A vacuum oven's door is a 6 mm 304 plate, 802 wide x 699 mm high, with a window in the middle. Two upright and two cross ribs stiffen its outside; this is an upright one.

- It stands 198 mm from the door's middle. The window's frame reaches to 184 mm.
- The seal, which carries the plate's edge, runs 330 mm above and below the middle.
- Its share of the air load is 22.6 N/mm over those 660 mm. Limit 82 MPa at up to 220 °C.
- Cross ribs, 4.76 mm thick and 100 mm high, pass at 198 mm above and below the middle. They are cut half way down from their outer edge.
- M4 rods that hold insulation pass through 30 mm off the plate, 261.4 mm above and below the middle.
- A cover leaves 112 mm of depth.
- 300 a year.

Bending at mid-height settles the section: 22.6 x 660² / 8 = 1.23 million N·mm. A bar on edge, 100 x 4.76 mm, acts with about 200 mm of the plate and gives some 15 400 mm³, so it sees 80 MPa. The cover leaves 12 mm beyond it.

It is laser cut from 304 plate and welded to the door. The length of 660 mm brings its ends over the seal, where the load leaves the plate. Bending fades toward the ends, so outside 228 mm from the middle the height tapers from 100 to 30 mm, which saves weight.

To pass the cross ribs, it has slots 5 mm wide and 50.1 mm deep from the plate's edge. The two ribs then slide into each other and both stand on the plate. Each slot cuts the bar by half, so strength there depends on sound welds at the crossing. Two 5 mm holes pass the rods.

The part in build123d (millimetres):

```python
"""Door upright rib, drawn lying down: x runs up the door from its middle, z outward from the plate."""

from build123d import *

def grid(xs, ys):
    return [(x, y) for x in xs for y in ys]


def pair(half):
    return (-half, half)


DOOR_RIB_AT = 198
DOOR_RIB_H = 100
DOOR_RIB_END = 30
DOOR_RIB_T = 4.76
UPRIGHT_RIB_L = 660
DOOR_WOOL = 122
ROD_UPS = (20, 30)
WOOL_AT = DOOR_RIB_AT + (DOOR_RIB_T + DOOR_WOOL) / 2
length = UPRIGHT_RIB_L
slot_from = 0
rod = ROD_UPS[1]

shoulder = DOOR_RIB_AT + 30
with BuildPart() as rib:
    with BuildSketch(Plane.XZ):
        Polygon((-length / 2, 0), (length / 2, 0), (length / 2, DOOR_RIB_END), (shoulder, DOOR_RIB_H), (-shoulder, DOOR_RIB_H), (-length / 2, DOOR_RIB_END), align=None)
        with Locations(*grid(pair(DOOR_RIB_AT), (slot_from,))):
            Rectangle(DOOR_RIB_T + 0.24, DOOR_RIB_H + 0.2, mode=Mode.SUBTRACT)
        with Locations(*grid(pair(WOOL_AT), (rod,))):
            Circle(2.5, mode=Mode.SUBTRACT)
    extrude(amount=DOOR_RIB_T / 2, both=True)

result = rib.part
```
